- The walls of a cabinet under a conveyor, which houses switchgear and a glue tank. The side opposite the doors is in full view and stays plain.
- Datum: the door plane, at mid-length and mid-height, in mm.
- Roof and floor: 547 long, 268.5 from front edge to door plane, outer faces 450 apart. Their own lips, 485.4 long, lie in the door plane.
- Each end of the door plane takes, measured from the cabinet's end: a hinge strip from 4 to 18, its M4 screws at 11; and a gasket from 20 to 30.
- Hinges: centred 140 above and below the middle, screws 46 apart. A bar 24 wide backs them.
- Doors: up to 3 kg, 302 wide.
- Switchgear panel: about 4 kg, carried by the plain wall.
- Supply cable: M16 gland in the end wall by the switchgear, 85 behind the door plane and 80 above the middle.
- Legs stand 800 apart.
- 12 a year.

The plain wall, both ends and the two door lips are one sheet with four bends. That leaves no upright seam to weld and grind on the side in view, and all the corners come from the press brake.

The sheet is DC01, 1.5 thick, which folds well and takes powder coat. Round the 547 roof it makes the cabinet 550 × 270, and 450 high.

Each lip is 32 wide. That holds the hinge strip and the gasket side by side, with 2 to spare at the opening. Between the lips 486 stays open, so the roof's lip fits with 0.3 at each end for the weld.

The hinge load is small: a 30 N door with its weight 150 out pulls 30 × 150 / 280 = 16 N at the upper hinge. Each lip needs only four 4.5 holes, as the bar behind takes the threads.

The one other opening is a 16.5 hole for the supply gland. The plain wall has none.

The model, in FreeCAD:

```python
"""Cabinet shell. Front, two sides and the two lips that carry the hinges, folded from one sheet.

The origin lies 125 behind the door plane, which is y = 125, at mid-length and mid-height; the plain front lies toward -y.
"""

import FreeCAD as App
import Part
from FreeCAD import Vector

CABINET_L = 550
CABINET_H = 450
CABINET_T = 1.5
CABINET_FRONT, CABINET_DEEP = -145, 270
CABINET_BACK = CABINET_FRONT + CABINET_DEEP
SIDE_LIP = 32
HINGE_X = 264
HINGE_Z = 140
HINGE_FRAME_HOLES = 46
MAINS_GLAND = (40, 80)
LARGE_GLAND = 16
GLAND_PLAY = 0.5
CLEAR = {3: 3.4, 4: 4.5, 5: 5.5, 6: 6.6, 8: 9}
X = Vector(1, 0, 0)
Y = Vector(0, 1, 0)
SIDES = (-1, 1)


def rounded_box(length, deep, radius):
    """A box of the cabinet's height, centred on the cabinet, with rounded upright edges."""
    corner = Vector(-length / 2, CABINET_FRONT + (CABINET_DEEP - deep) / 2, -CABINET_H / 2)
    box = Part.makeBox(length, deep, CABINET_H, corner)
    upright = [e for e in box.Edges if e.BoundBox.ZLength > CABINET_H / 2]
    return box.makeFillet(radius, upright)


def bore(shape, d, start, way, depth):
    return shape.cut(Part.makeCylinder(d / 2, depth, start, way))


def about(size):
    return -size / 2, size / 2


def hinge_holes(x, apart):
    """The places (x, z) of the screws in one door's two hinges."""
    return [(x, end * HINGE_Z + z) for end in SIDES for z in about(apart)]


left = -CABINET_L / 2
shell = rounded_box(CABINET_L, CABINET_DEEP, 2 * CABINET_T)
shell = shell.cut(rounded_box(CABINET_L - 2 * CABINET_T, CABINET_DEEP - 2 * CABINET_T, CABINET_T))
opening = Part.makeBox(
    CABINET_L - 2 * SIDE_LIP,
    4 * CABINET_T,
    CABINET_H,
    Vector(left + SIDE_LIP, CABINET_BACK - 2 * CABINET_T, -CABINET_H / 2),
)
shell = shell.cut(opening)
shell = bore(shell, LARGE_GLAND + GLAND_PLAY, Vector(left, *MAINS_GLAND), X, CABINET_T)
for side in SIDES:
    for x, z in hinge_holes(side * HINGE_X, HINGE_FRAME_HOLES):
        shell = bore(shell, CLEAR[4], Vector(x, CABINET_BACK, z), -Y, CABINET_T)

result = shell
Part.show(result)
```
